Inside the stern of a small unmanned boat, the control box and the main power parts need a level floor.
- Datum: x forward from the transom, y from the centre line, in mm.
- It rests on two upright frames, 3 thick, at y ±96, and is bonded to them. Its fore edge meets a bulkhead at x 270.
- Control box on four rubber mounts, M4 screws from below, at x 111 and 181, y ±112.
- Contactor: M4 at x 238, y ±25. Fuse block: M4 at x 218 and 258, y -76.
- These units weigh about 1 kg together; allow 5 g when the boat slams.
- Damp air, some bilge water.
- 150 a year.

About 50 N at 5 g, spread over eight screws, is a light load, and the floor has to bond to its frames. Plywood of 3 mm does both: epoxy grips it, and varnish keeps the damp out. Laser cutting gives the outline and all eight 4.5 mm holes in one pass, without a drilling jig.

The shelf is 256 mm wide, which leaves 16 mm of wood outside the mounts' centres at y ±112. The mounts stand just outboard of the frames, so the overhang is short. It runs from x 92 to the bulkhead with 0.1 mm left for glue, and the corners are rounded to 6 mm.

Between the frames, under the box, nothing is fastened. An 80 x 140 mm window there takes out wood that carries nothing, and its edge stays 24 mm clear of the frames.

The part in CadQuery (millimetres):

```python
"""Shelf."""

import cadquery as cq

SIDES = (1, -1)  # port, starboard
BOND = 0.1
CLEAR = {3: 3.4, 4: 4.5, 5: 5.5, 6: 6.6}  # ISO 273 medium
PLATE_X = 146
PLY = 3
AFT_BULKHEAD_X = 270
SHELF_AFT, SHELF_WIDTH = 92, 256
MOUNTS = [(x, side * 112) for x in (-35, 35) for side in SIDES]
POWER_X = 238
FUSE_Y = -76
CONTACTOR_SCREWS, FUSE_SCREWS = [(0, side * 25) for side in SIDES], [(side * 20, 0) for side in SIDES]
MOUNT_HOLES = [(PLATE_X + x, y) for x, y in MOUNTS]
POWER_HOLES = [(POWER_X + x, middle + y) for middle, spots in ((0, CONTACTOR_SCREWS), (FUSE_Y, FUSE_SCREWS)) for x, y in spots]

length = AFT_BULKHEAD_X - BOND - SHELF_AFT
window = (
    cq.Workplane("XY", origin=(PLATE_X + 5, 0, 0))
    .rect(80, 140)
    .extrude(PLY)
    .edges("|Z")
    .fillet(14)
)

result = (
    cq.Workplane("XY", origin=(SHELF_AFT + length / 2, 0, 0))
    .rect(length, SHELF_WIDTH)
    .extrude(PLY)
    .edges("|Z")
    .fillet(6)
    .cut(window)
    .faces(">Z")
    .workplane(origin=(0, 0, 0))
    .pushPoints(MOUNT_HOLES + POWER_HOLES)
    .hole(CLEAR[4])
)
```
